Arm of a guiding handle at the back of a tool column.

- Datum: the column's vertical axis; distances run backward from it.
- At 50 mm a socket begins, 28.5 mm in bore and 40 mm deep. An M10 screw comes through its side, 20 mm from its bottom. A key reaches it from the column's side, once the separate front cover is off.
- At 95 mm there is a sheet cover with a 32 mm hole. The handle must come off before the cover can.
- At 195 mm a vertical handle bar, 16 mm in diameter, hangs 320 mm down from this part.
- Load: an operator pushing or pulling with 250 N, 170 mm down the bar, in any horizontal direction. The handle must not turn in its socket.
- Painted surroundings, dry hall.
- Yearly need: 30.

A plain round bar does all of this: 28 mm bright-drawn S235, 159 mm long, faced on the lathe with 1.5 mm chamfers. It slides through the cover's hole into the socket with 0.5 mm of play; a hot-rolled bar can be 0.6 mm oversize and jam.

At the socket's mouth the push gives 250 × 0.17 = 43 N m. The bar's section modulus is 2,155 mm³, so the stress is 20 MPa. A sideways push twists the bar with the same 43 N m and bends it with 250 × 0.105 = 26 N m, together 21 MPa. The diameter is really set at the other end: the 16.2 mm cross hole for the handle bar leaves 5.9 mm on each side for the weld. The stub runs 14 mm beyond that hole's centre, its own radius.

An M10 thread, 20 mm from the inner end, takes the socket's screw. The screw passes through the socket's wall into the stub, so it holds against pulling out and against turning: 43 N m at a 14 mm radius is 3 kN of shear. One screw then frees the whole handle for the cover to come off.

CAD program (build123d, mm):

```python
"""Rear stub. z = 0 is its inner end, 50 mm behind the column's axis; z runs backward and y up."""

import math
from build123d import *

COLUMN_TUBE = (80, 100, 4)
REAR_REACH = 195
REAR_STUB_D = 28
REAR_BAR_D = 16
REAR_SOCKET = 40
G18, G14, G12 = 9.73, 13.16, 20.96  # ISO 228 ports
PITCH = {4: 0.7, 5: 0.8, 6: 1, 8: 1.25, 10: 1.5, 12: 1.75, 16: 2, 20: 2.5, G18: 0.907, G14: 1.337, G12: 1.814}
CORE = {4: 3.3, 5: 4.2, 6: 5, 8: 6.8, 10: 8.5, 12: 10.2, 16: 14, 20: 17.5, G18: 8.8, G14: 11.8, G12: 19.1}
DRILL_POINT = 118
X = Vector(1, 0, 0)
Y = Vector(0, 1, 0)
DOWN = (Align.CENTER, Align.CENTER, Align.MAX)


def outline(points):
    """A sketch through corners (u, v), or (u, v, radius) where one is rounded."""
    ends, edges = [], []
    for before, corner, after in zip([points[-1], *points], points, [*points[1:], points[0]]):
        p = Vector(*corner[:2])
        a, b = (Vector(*before[:2]) - p).normalized(), (Vector(*after[:2]) - p).normalized()
        radius, half = (corner[2] if len(corner) > 2 else 0), math.radians(a.get_angle(b)) / 2
        ends.append((p + a * radius / math.tan(half), p + b * radius / math.tan(half)))
        if radius:
            edges.append(Edge.make_three_point_arc(ends[-1][0], p + (a + b).normalized() * (radius / math.sin(half) - radius), ends[-1][1]))
    edges += [Edge.make_line(a[1], b[0]) for a, b in zip(ends, [*ends[1:], ends[0]]) if (a[1] - b[0]).length > 1e-6]
    return Face(Wire.combine(edges)[0])


def turned(outside, inside=()):
    """Revolves a profile about z; both contours are (diameter, z), rising."""
    inside = inside or [(0, outside[0][1]), (0, outside[-1][1])]
    revolve(Plane.XZ * outline([(d / 2, z) for d, z in [*outside, *reversed(inside)]]), Axis.Z)


def sleeve(d, z0, z1, edge=0.5):
    """The contour of a plain diameter with both edges broken; a negative edge suits a bore."""
    return [(d - 2 * edge, z0), (d, z0 + abs(edge)), (d, z1 - abs(edge)), (d - 2 * edge, z1)]


def aim(point, way):
    """A place at a point, with -z along way."""
    return Plane(point, z_dir=-Vector(way)).location


def stub(points, way, d, length, mode=Mode.ADD):
    with Locations(*[aim(p, way) for p in points]):
        Cylinder(d / 2, length, align=DOWN, mode=mode)


def drill(points, way, d, depth, blind=False):
    stub(points, way, d, depth, Mode.SUBTRACT)
    if blind:
        with Locations(*[aim(Vector(p) + way * depth, way) for p in points]):
            Cone(0, d / 2, d / 2 / math.tan(math.radians(DRILL_POINT / 2)), align=DOWN, mode=Mode.SUBTRACT)


def tap(points, way, d, depth, blind=False, core=None):
    """A thread at its major diameter; a blind one is drilled three pitches deeper."""
    drill(points, way, d, depth)
    if blind:
        drill(points, way, core or CORE[d], depth + math.ceil(3 * PITCH[d]), blind=True)


REAR_STUB = sleeve(REAR_STUB_D, 0, REAR_REACH - COLUMN_TUBE[1] / 2 + REAR_STUB_D / 2, 1.5)

with BuildPart() as bar:
    turned(REAR_STUB)
    tap([(REAR_STUB_D / 2, 0, REAR_SOCKET / 2)], -X, 10, REAR_STUB_D)
    drill([(0, REAR_STUB_D / 2, REAR_REACH - COLUMN_TUBE[1] / 2)], -Y, REAR_BAR_D + 0.2, REAR_STUB_D)

result = bar.part
```
